Three live terminal bars hang under an earthed steel shelf in a house voltage stabiliser. The terminal board carries and insulates them. Yearly need: 3,000.

Datum: the shelf's underside, midway between its four M4 threads at x ±45, y ±16.5; y runs to the rear.

- Bars: 68 long in x, 13 wide, 18 high, their tops 13 below the shelf. They lie at y -16.5 (neutral), 0 and 16.5, each with an M5 thread in the middle of its top.
- Cores enter the bars from both ends. Two set screws an end are driven from below with 6 N m.
- Lugs under the neutral bar leave forwards.
- Each core may pull with 190 N along its bar.
- Earthed metal: the shelf; a bar whose front is at y 27, from 13 to 31 below the shelf; a wall at y -30. Live metal needs 5.5 through air.
- The bars carry up to 73 A in a 40 °C room and get hot; the board must not soften or creep.

The board must hold hot bars firmly and keep them apart from each other and from earth. I compression-mould it in BMC, a thermoset that neither softens nor creeps under a hot terminal.

- **Channels:** each bar lies in a channel 13.4 wide, open at both ends for the cores. Its walls stop the bar turning on its one screw: 6 N m over 68 mm is 88 N at each end.
- **Barriers:** 24 high, so they reach 6 below the bars. The rear bar is only 4 from the earthed one, less than the 5.5 required. The wall between them forces the path round it.
- **Front lip:** 16 high against the bar's 18, so the neutral's lugs pass under it.
- **Pockets:** 9.5 deep in the back, for the M5 heads. A head of 3.7 then stays 5.8 off the shelf.
- **Floor:** 3.5 thick. A pull of 190 N presses the screw on its hole with 190/(5 x 3.5) = 11 MPa.

The ends stand out 14 beyond the barriers and carry the four M4 holes.

CAD program (FreeCAD, mm):

```python
"""Terminal board."""

import math

import FreeCAD as App
import Part
from FreeCAD import Vector

CLEAR_M4 = 4.5
CLEAR_M5 = 5.5
ROOT_R = 0.5  # inside corners of the mouldings
RIB_DRAFT = 1
TERMINAL_L = 68
TERMINAL_W = 13
TERMINAL_Y, POLE_PITCH = 27.5, 16.5
POLE_YS = {pole: TERMINAL_Y + k * POLE_PITCH for k, pole in enumerate(("neutral", "line in", "line out"), -1)}
TERMINAL_BOARD_L, TERMINAL_BOARD_W, TERMINAL_BOARD_T, TERMINAL_BOARD_R, TERMINAL_BOARD_RIM = 104, 53, 3.5, 3, 1
TERMINAL_SCREWS = (90, 33)
POCKET_H = 9.5  # keeps the heads of the terminals' screws 5.8 off the shelf
BARRIER_L, BARRIER_H, LIP_H, TERMINAL_PLAY = 76, 24, 16, 0.4  # the neutral has a shorter lip in front, under which its lugs leave


def outline(length, width, radius, y, z):
    """A rectangle centred on (0, y, z), with rounded corners if radius is not 0."""
    dx, dy = length / 2 - radius, width / 2 - radius
    corners = [Vector(dx, y + dy, z), Vector(-dx, y + dy, z), Vector(-dx, y - dy, z), Vector(dx, y - dy, z)]
    if radius == 0:
        return Part.makePolygon(corners + corners[:1])
    arcs = [Part.makeCircle(radius, c, Vector(0, 0, 1), 90 * i, 90 * (i + 1)) for i, c in enumerate(corners)]
    edges = []
    for arc, following in zip(arcs, arcs[1:] + arcs[:1]):
        edges += [arc, Part.makeLine(arc.Vertexes[-1].Point, following.Vertexes[0].Point)]
    return Part.Wire(edges)


def drafted(length, width, height, draft, radius=0, y=0, z=0):
    """A block that hangs down from z and narrows by the draft on each side."""
    inset = height * math.tan(math.radians(draft))
    top = outline(length, width, radius, y, z)
    bottom = outline(length - 2 * inset, width - 2 * inset, radius - inset if radius else 0, y, z - height)
    return Part.makeLoft([top, bottom], True, True)


floor, channel = -POCKET_H - TERMINAL_BOARD_T, TERMINAL_W + TERMINAL_PLAY
rows = [y - TERMINAL_Y for y in POLE_YS.values()]

# its back lies on z = 0, against the shelf
board = drafted(TERMINAL_BOARD_L, TERMINAL_BOARD_W + 2 * TERMINAL_BOARD_RIM, TERMINAL_BOARD_T, RIB_DRAFT, TERMINAL_BOARD_R)
board = board.fuse(drafted(BARRIER_L, TERMINAL_BOARD_W, BARRIER_H - floor, RIB_DRAFT)).removeSplitter()

# the foot of the block, on the plate
foot = [
    e
    for e in board.Edges
    if abs(e.CenterOfMass.z + TERMINAL_BOARD_T) < 0.01
    and abs(e.CenterOfMass.x) < BARRIER_L / 2
    and abs(e.CenterOfMass.y) < TERMINAL_BOARD_W / 2
]
board = board.makeFillet(ROOT_R, foot)

# a channel for each terminal, with barriers between them
board = board.cut([drafted(TERMINAL_BOARD_L, channel, BARRIER_H, -RIB_DRAFT, y=y, z=floor) for y in rows])
board = board.cut(
    Part.makeBox(
        TERMINAL_BOARD_L,
        POLE_PITCH,
        BARRIER_H,
        Vector(-TERMINAL_BOARD_L / 2, -TERMINAL_BOARD_W / 2 - POLE_PITCH / 2, floor - LIP_H - BARRIER_H),
    )
)

# pockets in the back
board = board.cut([drafted(TERMINAL_L, channel, POCKET_H, RIB_DRAFT, TERMINAL_BOARD_R, y=y) for y in rows])
board = board.removeSplitter()
board = board.makeFillet(ROOT_R, [e for e in board.Edges if abs(e.CenterOfMass.z + POCKET_H) < 0.01])

# screw holes
bottom = floor - BARRIER_H
holes = [Part.makeCylinder(CLEAR_M5 / 2, 1 - bottom, Vector(0, y, bottom)) for y in rows]
for x in (-TERMINAL_SCREWS[0] / 2, TERMINAL_SCREWS[0] / 2):
    for y in (-TERMINAL_SCREWS[1] / 2, TERMINAL_SCREWS[1] / 2):
        holes.append(Part.makeCylinder(CLEAR_M4 / 2, 1 - bottom, Vector(x, y, bottom)))

result = board.cut(holes)
Part.show(result)
```
